Slim sample tubes, of the size that stands at 9 mm pitch, must be led by hand onto the glass of a code reader, and the same piece must line one corner of the recess that takes the racks. Take the sharp corner of the recess walls as zero, x outward to the right and y to the rear: the tube's axis is at (4.8, 5.7), over an 8.8 mm hole in the deck; the recess has a 1.7 mm corner radius and a 3 mm, 45° lead-in at the top, and an M2 screw comes up from below at (2.8, −5.3) through 2.1 mm of deck. The piece lies in a pocket of the deck, cut to its own outline with 0.2 mm of play all round. It must end flush with the deck's top, 8 mm above its seat, and may reach 14 mm right, 15 mm rearward, 12 mm left and 20 mm forward; it sees water, alcohol and light knocks, must be easy to spot, and 300 a year are needed.

I print this in orange resin: the colour shows where a slim tube goes, and the mixed shape of ring and corner needs no mould or milling fixture.

The ring is 15.5 mm across round the 8.8 mm bore, which leaves 3.35 mm of wall. A 70° cone opens to 12 mm at the top, so a tube needn't be aimed closely. The cone and the rack's lead-in meet about 0.5 mm below the top; below the lead-in, 3.7 mm stands between tube and rack.

Two legs, 5 mm thick, line the recess, 13 mm forward and 7 mm to the left. They stop the ring from turning and carry on the 3 mm lead-in, so a rack meets no step. The screw's hole is 1.6 mm across for an M2 thread. It ends 5.3 mm up, well below the top face, which stays closed to water.

CAD program (CadQuery, mm):

```python
"""Corner guide. Lines one corner of the recess, with the deck's own lead-in; its ring leads a small tube down to the glass. One screw holds it from below.

x and y are measured from the middle of the deck, z from the guide's seat; the sharp corner of the recess walls is at (43.2, 84.3)."""

import cadquery as cq

RACK_Y = 20
RECESS_W, RECESS_L, RECESS_R, RECESS_CHAMFER = 86.4, 128.6, 1.7, 3  # clears the ANSI/SLAS 1 footprint
GUIDE_AT, GUIDE_D, GUIDE_H, GUIDE_BORE, GUIDE_CONE = (48, 90), 15.5, 8, 8.8, 12  # the bore passes the tubes of a 9 mm pitch, ANSI/SLAS 4
GUIDE_LEG_T = 5
GUIDE_SIDE_LEG = 13
GUIDE_REAR_LEG = 7
GUIDE_SCREW = (46, 79)
GUIDE_THREAD = 4.6
M2_CORE = 1.6


def guide_plan(grow=0):
    """The corner guide's ring and legs, before the rack's corner is taken out; grow widens the outline all round, for the deck's pocket."""
    x, y = RECESS_W / 2, RACK_Y + RECESS_L / 2
    w = GUIDE_REAR_LEG + GUIDE_LEG_T + 2 * grow
    l = GUIDE_SIDE_LEG + GUIDE_LEG_T + 2 * grow
    return (
        cq.Sketch()
        .push([(x + GUIDE_LEG_T + grow - w / 2, y + GUIDE_LEG_T + grow - l / 2)])
        .rect(w, l)
        .reset()
        .vertices()
        .fillet(RECESS_R + grow)
        .reset()
        .push([GUIDE_AT])
        .circle(GUIDE_D / 2 + grow)
        .reset()
        .clean()
    )


recess = cq.Sketch().rect(RECESS_W, RECESS_L).vertices().fillet(RECESS_R).reset()
recess_plane = cq.Workplane("XY", origin=(0, RACK_Y, GUIDE_H - RECESS_CHAMFER))

guide = (
    cq.Workplane("XY")
    .placeSketch(guide_plan())
    .extrude(GUIDE_H)
    .cut(recess_plane.placeSketch(recess).extrude(RECESS_CHAMFER, combine=False, taper=-45))
    .cut(recess_plane.placeSketch(recess).extrude(-GUIDE_H, combine=False))
    .copyWorkplane(cq.Workplane("XY", origin=(*GUIDE_AT, GUIDE_H)))
    .cskHole(GUIDE_BORE, GUIDE_CONE, 70)
    .cut(cq.Workplane("XY").moveTo(*GUIDE_SCREW).circle(M2_CORE / 2).extrude(GUIDE_THREAD + 0.7))
)

result = guide
```
